Speed and running time on a laboratory mixer are set by turning an encoder, and a run is started or stopped by pushing it; this part is what the fingers hold. With heights taken from the panel's surface, the encoder's 6 mm shaft ends at 16.7 mm and has a flat along its last 10 mm that leaves 4.5 mm of thickness, a collar 11 mm across rises round it to 3.8 mm, and on the lower side the panel starts to slope up 13.5 mm from the axis. The shaft clicks 20 times a turn at 10 N mm and goes in by 0.5 mm at about 6 N. Tubes leak here, so drips must be led outside the collar, and 3,000 pieces are needed a year.

A hollow cap does both jobs: it turns the shaft and shelters it. It is injection-moulded in ABS with 1.8 mm walls, since a solid knob would sink as it cooled.

The rim is 24 mm across, which leaves 1.5 mm to the panel's slope. With the knob seated on the shaft's end, the rim stands 1.3 mm off the panel, and still 0.8 mm when pushed. It hangs 2.5 mm below the collar's top, so drips fall outside the collar.

Thirty flutes, 0.5 mm deep, give grip; a click takes only 10 / 12 = 0.8 N at the rim. The sides and flutes lean inward by over 4 degrees and release from the mould.

A D-shaped socket, 7 mm deep, drives on the shaft's flat. It has 0.15 mm of clearance at its mouth. Four small ribs inside overlap the shaft by up to 0.15 mm and are crushed as the knob goes on, which takes up the play without a screw. They start 1.5 mm in, so the shaft is guided first.

CAD program (CadQuery, mm):

```python
"""Control knob, with its rim on z = 0 and its crown up.

BOARD_Z and DIAL_GAP are heights from the moulded panel under its film, 0.18 mm below the panel's surface.
"""

import math

import cadquery as cq

DIAL_SOCKET = 7
DIAL_BOSS = 1.2
DIAL_D0, DIAL_D1, DIAL_GAP, DIAL_SIDE, DIAL_DOME, DIAL_WALL, DIAL_FLUTES = 24, 22, 1.5, 13.5, 4.2, 1.8, 30
ENCODER_H, ENCODER_SHAFT, ENCODER_D, ENCODER_FLAT = 6.5, 20, 6, 4.5
RIB_R = 0.6
RIB_CRUSH = 0.15
BOARD_Z = -9.6
DIAL_SEAT = BOARD_Z + ENCODER_H + ENCODER_SHAFT - DIAL_GAP  # the shaft's end, above the knob's rim


def dial_body(wall=0):
    r, top = DIAL_D1 / 2 - wall, DIAL_SIDE + DIAL_DOME - wall
    side = DIAL_SIDE - wall / 2
    drop = top - side
    dome_r = (r**2 + drop**2) / (2 * drop)
    half = math.asin(r / dome_r) / 2
    return (
        cq.Workplane("XZ")
        .moveTo(0, top)
        .lineTo(0, 0)
        .lineTo(DIAL_D0 / 2 - wall, 0)
        .lineTo(r, side)
        .threePointArc((dome_r * math.sin(half), top - dome_r * (1 - math.cos(half))), (0, top))
        .close()
        .revolve(360, (0, 0, 0), (0, 1, 0))
    )


def socket(gap):  # for the 6 mm flatted shaft
    flat_y = ENCODER_FLAT - ENCODER_D / 2
    flat_x = math.sqrt((ENCODER_D / 2) ** 2 - flat_y**2)
    return (
        cq.Workplane("XY", origin=(0, 0, DIAL_SEAT - DIAL_SOCKET))
        .moveTo(-flat_x, flat_y)
        .threePointArc((0, -ENCODER_D / 2), (flat_x, flat_y))
        .close()
        .offset2D(gap)
    )


flute = cq.Workplane("XY").cylinder(2 * DIAL_SIDE + 4, 0.8).rotate((0, 0, 0), (0, 1, 0), -4.5).val()
flutes = (
    cq.Workplane("XY")
    .polarArray(DIAL_D0 / 2 + 0.3, 0, 360, DIAL_FLUTES)
    .eachpoint(lambda loc: flute.moved(loc))
)

knob = (
    dial_body()
    .cut(dial_body(DIAL_WALL))
    .cut(flutes)
    .union(socket(DIAL_BOSS).extrude(DIAL_SOCKET + 0.8, taper=-0.7))
)
# where the boss meets the inside of the dome
knob = knob.edges(
    cq.selectors.BoxSelector((-6, -6, DIAL_SIDE), (6, 6, DIAL_SEAT + 0.8), boundingbox=True)
).fillet(0.5)
knob = knob.cut(socket(0.15).extrude(DIAL_SOCKET, taper=0.5))

# crush ribs
on_flat = [(x, ENCODER_FLAT - ENCODER_D / 2 + RIB_R - RIB_CRUSH) for x in (-1.5, 1.5)]
rib_at = ENCODER_D / 2 + RIB_R - RIB_CRUSH
on_round = [(rib_at * math.cos(math.radians(a)), rib_at * math.sin(math.radians(a))) for a in (210, 330)]
rib_h = DIAL_SOCKET - 1.5
rib = cq.Solid.makeCone(RIB_R - 0.05, RIB_R, rib_h, cq.Vector(0, 0, DIAL_SEAT - rib_h))
ribs = cq.Workplane("XY").pushPoints(on_flat + on_round).eachpoint(lambda loc: rib.moved(loc))

result = knob.union(ribs)
```
